Outboard half of a toy car's side gearbox. The wheel shafts and all gears but the motor's pinion are set up on it before the other half closes. Origin: rear axle, on the seam; x is positive to the tail, y up, z outboard.

- Wheel shafts at x = 0 and -136. Their bushes, 9 mm across and 6 mm long, have their flanges at z = 12. Each takes 770 N in a landing.
- Five gears at x = 0, -34, -68, -102 and -136, up to 36.6 mm across, hubs from z = -1.5 to 3.9. The middle three have 5.8 mm bores and need bearings here; each loads its own with up to 70 N.
- Steel pins, 2.5 mm: at (-0.6, 21.6) ending at z = 3, and at (-14.5, 17.9) ending at z = 5.8. The gears on them reach z = 3.9 at most.
- 2.2 mm tapping screws come from the other half at (16.4, -16.4), (-27, 28.4), (-152.4, -16.4) and on the three middle gears' axes.
- The car's side wall is at z = 7; the axle bosses pass it in 13.2 mm notches.
- The other half meets the seam with a 2 mm wall round all the gears and the motor's screws, which are at (9, 28.7) and (9.6, 11.7). Inside that wall it has a rebate 1 mm wide and 1.2 mm deep. It also carries the inboard ends of the wheel shafts and pins.
- Grease must stay in. 100,000 a year.

One ABS moulding carries these seven gears. The middle three run on it alone, so the meshes between them depend on one mould and not on assembly. The wheel shafts and pins also rest in the other half, so the other meshes depend on both moulds and on how the halves meet. The moulding pulls straight along the shafts.

The wall is 1.4 mm, with its inner face at z = 4.1. That leaves 0.2 mm beside the gears' hubs. Three posts, about 5.6 mm thick, carry the middle gears. A 70 N load acts 2.9 mm from a post's root and gives about 11 MPa. Each post is bored for a screw, so it bears and fastens in the same place.

The axle bosses are 12.8 mm across and reach z = 12. They pass through the car's side with about 0.2 mm of play, so in a landing they lean on the body before the thin wall bends far.

The pins press into blind holes, 0.04 mm tight. The second pin's boss stands out to z = 6.7, just inside the car's wall. A lip 1 mm high laps into the other half to keep the grease in. Three ears take the remaining screws.

The part in build123d (millimetres):

```python
"""Left gear cover. The outboard half: the shafts and all gears but the motor's pinion are set up on it, in the open.

Here z is measured from the car's middle plane, so the seam is at z = 47: take 47 off for the brief's z.
"""

import math
from build123d import *

WHEELBASE = 136
WALL = 2
DRAFT = 0.6  # on ribs, bosses and bores
SMALL_PILOT = 1.7
SMALL_BOSS = 4.6
JOURNAL = 6
OUTER_BUSH, OUTER_SEAT = (JOURNAL, 9, 6, 13, 2), 59  # bore, outside, length in the seat, flange, flange's thickness
BEARING_BOSS = 13
PRESS = 0.04  # on the diameters of bushes and pins; each is also trapped at both ends
STAGES = [(0.5, 10, 30, 0.3), (0.6, 12, 36, 0.3), (1, 12, 34, 0.3)]  # module, pinion's teeth, wheel's teeth, profile shift
STAGE_ANGLES = [-8, 15, 129]  # from each wheel's centre toward its pinion's
TRAIN_AT = [(-k * WHEELBASE / 4, 0) for k in range(5)]  # five gears like the last wheel: output, idler, encoder gear, idler, output
PIN_D = 2.5
PIN_L = 14
PIN_Z = (36, 38.8)
PIN_BOSS = 5.5
HUB_Z = [(37.9, 45.5), (42.9, 50.9)]
END_PLAY = 0.2
POST_D = 5.6
TRAIN_FLOOR = 45.3
CASE_SPLIT = 47
COVER_IN = 51.1
COVER_OUT = 52.5
TRAIN_R, WELL_R, GEAR_ROOM, LIP_H = 18.8, 5.6, 0.7, 1
MOTOR_HOLES = 17
MOTOR_TURN = 92


def polar(radius, angle, about=(0, 0)):
    return about[0] + radius * math.cos(math.radians(angle)), about[1] + radius * math.sin(math.radians(angle))


def lean(height, draft=DRAFT):
    return abs(height) * math.tan(math.radians(draft))


CENTRES = [(0, 0)]  # motor, first gear, second gear, axle
for (module, few, many, _), angle in zip(STAGES[::-1], STAGE_ANGLES[::-1]):
    CENTRES.insert(0, polar(module * (few + many) / 2, angle, CENTRES[0]))
MOTOR_AT, FIRST_AT, SECOND_AT, AXLE_AT = CENTRES
MOTOR_SCREWS = [polar(side * MOTOR_HOLES / 2, MOTOR_TURN, MOTOR_AT) for side in (1, -1)]
AXLES_AT = TRAIN_AT[::4]
POSTS_AT = TRAIN_AT[1:4]


def belt(circles, grow=0):
    """The outline of a belt round circles (centre, radius), listed counterclockwise."""
    normals = [math.degrees(math.atan2(b[1] - a[1], b[0] - a[0]) - math.acos((ra - rb) / math.dist(a, b)))
               for (a, ra), (b, rb) in zip(circles, circles[1:] + circles[:1])]
    with BuildSketch() as sketch:
        with BuildLine():
            for k, (centre, radius) in enumerate(circles):
                after, next_radius = circles[(k + 1) % len(circles)]
                CenterArc(centre, radius + grow, normals[k - 1], (normals[k] - normals[k - 1]) % 360)
                Line(polar(radius + grow, normals[k], centre), polar(next_radius + grow, normals[k], after))
        make_face()
    return sketch.sketch


def drafted(sketch, z0, z1, draft=DRAFT, mode=Mode.ADD):
    """Extrudes the sketch from z0 up or down to z1, drawn in by the draft."""
    solid = extrude(sketch, amount=abs(z1 - z0), dir=(0, 0, 1), taper=draft, mode=Mode.PRIVATE)
    add((solid if z1 > z0 else solid.mirror(Plane.XY)).moved(Pos(0, 0, z0)), mode=mode)


def post(at, diameter, root, tip, draft=DRAFT, mode=Mode.ADD):
    """A boss, or a cored hole, along z: it has the diameter at its tip and is wider at its root."""
    plane = Plane((*at, root), z_dir=(0, 0, tip - root))
    if draft:
        add(Solid.make_cone(diameter / 2 + lean(tip - root, draft), diameter / 2, abs(tip - root), plane), mode=mode)
    else:
        add(Solid.make_cylinder(diameter / 2, abs(tip - root), plane), mode=mode)


def hole(at, diameter, z0, z1):
    post(at, diameter, z0, z1, 0, Mode.SUBTRACT)


def tip_radius(module, count, shift):
    return module * (count / 2 + 1 + shift)


def wheel_of(stage):
    module, _, many, shift = STAGES[stage]
    return module, many, -shift


SCREW_ROOM = 3.5  # round the heads of the motor's screws
TRAIN_ROOM = [(at, TRAIN_R) for at in AXLES_AT]
HEAD_ROOM = [(AXLE_AT, WELL_R), (MOTOR_SCREWS[1], SCREW_ROOM), (MOTOR_AT, SCREW_ROOM + 1), (MOTOR_SCREWS[0], SCREW_ROOM), (SECOND_AT, tip_radius(*wheel_of(1)) + GEAR_ROOM)]
ROOMS = (TRAIN_ROOM, HEAD_ROOM)
EAR_PLACES = [(TRAIN_ROOM[0], -45), (HEAD_ROOM[-1], 140), (TRAIN_ROOM[1], 225)]  # the circle that each ear stands on, and which way
CASE_EARS = [polar(radius + WALL + 2.4, angle, centre) for (centre, radius), angle in EAR_PLACES]
PINS = list(zip((FIRST_AT, SECOND_AT), PIN_Z, HUB_Z))
PIN_CAP = 0.9  # over the end of a pin


def case_ears(z0, z1):
    for at, (_, angle) in zip(CASE_EARS, EAR_PLACES):
        with Locations(Location(at, angle)):
            drafted(belt([((0, 0), SMALL_BOSS / 2), ((-2.2, 0), 1.9)]), z0, z1)


def lead_in(at, diameter, mouth, way):
    """The chamfer at the mouth of a bore that runs that way along z."""
    add(Solid.make_cone(diameter / 2 + 0.3, diameter / 2 - 0.1, 0.4, Plane((*at, mouth), z_dir=(0, 0, way))), mode=Mode.SUBTRACT)


def bush_seat(at, sizes, mouth):
    _, outside, length, *_ = sizes
    post(at, outside - PRESS - 2 * lean(0.5), mouth, mouth - length, mode=Mode.SUBTRACT)
    lead_in(at, outside, mouth, -1)


with BuildPart() as cover:
    for room in ROOMS:
        drafted(belt(room, WALL), CASE_SPLIT, COVER_OUT)
        drafted(belt(room, WALL / 2 - 0.05), CASE_SPLIT, CASE_SPLIT - LIP_H, 2)  # lip
    case_ears(CASE_SPLIT, COVER_OUT - 0.5)
    for room in ROOMS:
        drafted(belt(room, -0.05), CASE_SPLIT - LIP_H, COVER_IN, mode=Mode.SUBTRACT)
    for at in AXLES_AT:
        post(at, BEARING_BOSS - 0.2, COVER_OUT, OUTER_SEAT)
        bush_seat(at, OUTER_BUSH, OUTER_SEAT)
        hole(at, JOURNAL + 0.6, COVER_IN, OUTER_SEAT)
    post(FIRST_AT, PIN_BOSS - 0.5, COVER_IN, HUB_Z[0][1] + END_PLAY)
    post(SECOND_AT, PIN_BOSS, COVER_OUT, PIN_Z[1] + PIN_L + PIN_CAP)
    for at, start, (_, outer) in PINS:
        hole(at, PIN_D - PRESS, outer, start + PIN_L)
        lead_in(at, PIN_D, outer + END_PLAY, 1)
    for at in POSTS_AT:
        post(at, POST_D - lean(COVER_IN - TRAIN_FLOOR), COVER_IN, TRAIN_FLOOR)
        post(at, SMALL_PILOT - 0.1, TRAIN_FLOOR, COVER_OUT - 0.9, mode=Mode.SUBTRACT)
    chamfer(cover.edges().filter_by_position(Axis.Z, TRAIN_FLOOR, TRAIN_FLOOR).group_by(SortBy.RADIUS)[-1], 0.3)
    for at in CASE_EARS:
        post(at, SMALL_PILOT - 0.1, CASE_SPLIT, COVER_OUT, mode=Mode.SUBTRACT)

result = cover.part
```
